Job: the floor of a cabinet's cupboard, which is also the roof over its two drawers. It spans 1,050 mm between the sides. Datum: x from the centre, y from the cabinet's front, z from the line of the sides' cam bolts.

Those 34 mm bolts enter both ends at y 88 and 344, with 8 mm dowels at y 120 and 312. A divider meets the underside at z -9; its bolts (5 mm hole, 11 mm of thread) and dowels (11.5 mm proud) come up at x 2 and the same y. Two door magnets stand on top, on 3 mm screws reaching 13 mm in at x ±35 and ±65, y 31.5. The back sheet's front face is at y 381, and its 3.5 mm screws come 21 mm forward at x 0 and ±300, z 0.

Doors and drawer fronts reach back to y 16, and the doors' edges need a little room to swing. The 6 mm slot between them, centred on z 0, mustn't look into the cabinet. Load: 15 kg of crockery. 800 a year.

Crockery will stand here for years, so I choose veneered plywood, which creeps less than MDF. The board is 18 mm thick, which puts the bolt line at mid-thickness and the underside on the divider.

It is 360 mm deep, from the back sheet to 5 mm behind the fronts. That leaves room for the door edges, and the board's front edge closes the view through the slot.

The cams open downwards over the drawers, out of sight. Their 13.5 mm pockets leave 4.5 mm under the upper face. The divider's bores are 12 deep and leave 6. Magnet pilots, from above, are 14 deep.

Three 2.5 mm pilots run 22 mm into the rear edge for the back's screws. The work is sawing and boring only.

CAD program (CadQuery, mm):

```python
"""Deck. The origin is in the middle of its rear edge, which lies 381 mm behind the cabinet's front."""

import cadquery as cq

WIDTH = 1100
FRAME = 25  # sides, corners, top and bottom
BOARD = 18  # deck and shelves, of veneered plywood, as MDF would creep over this span
DECK_D = 360
DIVIDER_T = 22
BACK_Y = 381
BACK_SCREW_X = (-300, 0, 300)
DOOR_T = 16
CAM_D, CAM_SETBACK = 15, 34  # 15 mm cam on a 34 mm bolt
CAM_AXIS = 9
CAM_POCKET = 13.5
BOLT_HOLE, BOLT_PILOT = 8, 5
CAM_Y, DOWEL_Y = (88, 344), (120, 312)
DOWEL_D = 8
FACE_BORE = 12
EDGE_BORE = 24
PILOT = {3: 2.1, 3.5: 2.5}  # by screw size
PILOT_L = {"catch": 14, "back": 22}
CATCH_X = 50
CATCH_Y = 14
CATCH_PITCH = 30
STRIKE_T = 1.5
HANDS = LEFT, RIGHT = -1, 1
INNER = WIDTH / 2 - FRAME

DIVIDER_X = DIVIDER_T / 2 - CAM_AXIS
CATCH_HOLES = [
    (s * CATCH_X + h * CATCH_PITCH / 2, DOOR_T + STRIKE_T + CATCH_Y)
    for s in HANDS
    for h in HANDS
]


def bore(plane, d, depth, points):
    return plane.pushPoints(points).circle(d / 2).extrude(depth)


# hole positions are measured in y from the front of the cabinet
underside = cq.Workplane("XY", origin=(0, -BACK_Y, -BOARD / 2))
top = cq.Workplane("XY", origin=(0, -BACK_Y, BOARD / 2))
back = cq.Workplane("XZ")

deck = cq.Workplane("XY").box(2 * INNER, DECK_D, BOARD).translate((0, -DECK_D / 2, 0))

# cams, bolts and dowels at the sides
for s in HANDS:
    end = cq.Workplane("YZ", origin=(s * INNER, -BACK_Y, 0))
    cams = [(s * (INNER - CAM_SETBACK), y) for y in CAM_Y]
    deck = (
        deck.cut(bore(underside, CAM_D, CAM_POCKET, cams))
        .cut(bore(end, BOLT_HOLE, -s * CAM_SETBACK, [(y, 0) for y in CAM_Y]))
        .cut(bore(end, DOWEL_D, -s * EDGE_BORE, [(y, 0) for y in DOWEL_Y]))
    )

# divider head, door catches and back screws
deck = (
    deck.cut(bore(underside, BOLT_PILOT, FACE_BORE, [(DIVIDER_X, y) for y in CAM_Y]))
    .cut(bore(underside, DOWEL_D, FACE_BORE, [(DIVIDER_X, y) for y in DOWEL_Y]))
    .cut(bore(top, PILOT[3], -PILOT_L["catch"], CATCH_HOLES))
    .cut(bore(back, PILOT[3.5], PILOT_L["back"], [(x, 0) for x in BACK_SCREW_X]))
)

result = deck
```
